- Joins a robot's bumper to the frame, and also carries one foot of a sensor mast and a skid plate.
- Datum: the frame plate's front face, at bumper mid-height, on the frame rail's centre.
- Frame plate: four M8 at ±30 sideways, ±25 in height. Their heads are behind the plate.
- Two bumper tubes of 22 cross in front, 42 above and below the datum, axes 71 ahead.
- The mast's foot rests 50 above the datum, with M8 at ±30, 30 ahead. Its cables come down 26 ahead, through a rubber bush for a 24 hole.
- The skid plate bolts on 50 below the datum, 30 ahead, 30 toward the vehicle's middle.
- Worst load: the drive's full push, 2 kN, on one side of the bumper.
- Used left and right; 300 a year.

Four neighbours want four flat faces at right angles, and a length of box section has them already. I saw 90 from 60 × 100 × 4 box in S235 and drill it. A welded box of plates would need four seams for the same shape.

The ends stay open, so the M8 nuts go in from the side. Pushed at its tip, 143 outboard of this bracket, the bumper levers on the other bracket, 470 away, so this one takes 2,000 × (470 + 143)/470 = 2,600 N. The bumper tubes touch the front wall just where its flat ends, 6 from the mid-planes of the top and bottom walls, which carry half the push each. The top wall's holes leave 90 − 24 − 2 × 9 = 48 of its length: 1,300/(48 × 4) = 7 MPa. The 6 bends the corners harder: 1,300 × 6/(90 × 4²/6) = 33 MPa, against a yield of 235. The 4 wall is for knocks and welding.

Top and bottom both get holes at ±30, though the skid plate uses only one. That keeps the piece symmetrical, so left and right are the same. The 24 cable hole goes through the top wall only.

The part in OpenSCAD (millimetres):

```openscad
// Bumper bracket, about the middle of its box: -y points ahead and z up. The brief's datum lies at y = 30.

$fn = 96;

RAIL_END = 756;
END_T = 8;
END_PITCH = 30;  // frame plate; its screws stand this far to both sides of the rail's centre
END_Y = RAIL_END + END_T;
BRACKET_L = 90;
BRACKET_W = 60;
BRACKET_H = 100;
BRACKET_WALL = 4;
BRACKET_Y = -END_Y - BRACKET_W / 2;
BRACKET_BOLTS = [for (x = [-END_PITCH, END_PITCH], z = [-25, 25]) [x, z]];
HOOP_Y = -790;
CABLE_WAY = 24;
CLEAR_8 = 9;  // ISO 273 clearance hole

module rounded_rectangle(w, h, r) {
    offset(r = r)
        square([w - 2 * r, h - 2 * r], center = true);
}

module box_section(w, h, wall) {
    difference() {
        rounded_rectangle(w, h, 2 * wall);
        rounded_rectangle(w - 2 * wall, h - 2 * wall, wall);
    }
}

module bracket() {
    difference() {
        rotate([90, 0, 90])
            linear_extrude(height = BRACKET_L, center = true)
                box_section(BRACKET_W, BRACKET_H, BRACKET_WALL);

        for (p = BRACKET_BOLTS)
            translate([p[0], 0, p[1]])
                rotate([-90, 0, 0])
                    cylinder(h = BRACKET_W, d = CLEAR_8);

        for (x = [-END_PITCH, END_PITCH])
            translate([x, 0, 0])
                cylinder(h = 2 * BRACKET_H, d = CLEAR_8, center = true);

        // cable way
        translate([0, HOOP_Y - BRACKET_Y, 0])
            cylinder(h = BRACKET_H, d = CABLE_WAY);
    }
}

bracket();
```
